Please design the front lifting and lashing eye of a 450 kg machine. There are two per machine, 400 a year.

Its foot sits on the outer side of a leg made of rectangular steel tube, S235 with a 4 mm wall. The flat of that side is 108 mm high, and the eye's foot runs across it at 50 degrees to the horizontal, so up to 140 mm is available. The eye stands square out from that face.

Crane hooks and lashing hooks up to 28 mm thick must pass through. Keep it within 60 mm of the leg, as people walk past.

Four eyes lift the machine, but count on two carrying it and double that for a snatch: 4.5 kN on one eye, in any direction. It lives indoors.

The pull may come from any side, so the eye needs thickness as well as width. A 12.7 mm plate of S235, laser cut, gives both and welds to the tube with a fillet on each face.

The hole is 32 mm, which lets a 28 mm hook swing. Its centre is 25 mm from the leg, and the rounded end has a 28 mm radius, so the eye stands out 53 mm.

There are 12 mm of steel round the outer side of the hole. A straight outward pull gives 4,500 / (2 x 12 x 12.7) = 15 MPa there.

A pull across the plate is the harder case. The sides therefore run as tangents from the round end to a foot 104 mm long: with the hook on the back of the 12 mm rim, whose middle is 47 mm from the leg, 4,500 x 47 / (104 x 12.7² / 6) = 76 MPa at the weld. Beside the hole, where 40 mm of width is left, it is 4,500 x 24 / (40 x 12.7² / 6) = 100 MPa, the highest in the eye. The long foot also spreads the load over the tube's thin side.

That 4 mm side is the weak spot. For the foot to tip, it must fold from corner to corner along both faces of the eye, which takes at least 2 x 140 x 235 x 4² / 4 = 263,000 N mm, against 4,500 x 47 = 212,000. It holds, though its surface may yield beside the weld in such a snatch.

CAD program (FreeCAD, mm):

```python
"""Leg eye."""

import math

import FreeCAD as App
import Part
from FreeCAD import Vector


def polar(r, angle, centre=(0, 0)):
    a = math.radians(angle)
    return centre[0] + r * math.cos(a), centre[1] + r * math.sin(a)


EYE_T, EYE_D = 12.7, 32
LEG_EYE_BASE = 104
LEG_EYE_OUT = 25
LEG_EYE_R = 28


def touching(point, centre, r, side):
    """Where a line from the point touches the circle."""
    toward = math.degrees(math.atan2(point[1] - centre[1], point[0] - centre[0]))
    return polar(r, toward + side * math.degrees(math.acos(r / math.dist(point, centre))), centre)


centre, foot = (0, LEG_EYE_OUT), (LEG_EYE_BASE / 2, 0)
x, y = touching(foot, centre, LEG_EYE_R, 1)

left, right = Vector(-x, y, 0), Vector(x, y, 0)
base = Part.makePolygon([left, Vector(-foot[0], 0, 0), Vector(*foot, 0), right])
top = Part.Arc(right, Vector(*polar(LEG_EYE_R, 90, centre), 0), left).toShape()
outline = Part.Wire(base.Edges + [top])

eye = Part.Face(outline).extrude(Vector(0, 0, EYE_T))
eye = eye.cut(Part.makeCylinder(EYE_D / 2, EYE_T + 2, Vector(*centre, -1)))

result = eye
Part.show(result)
```
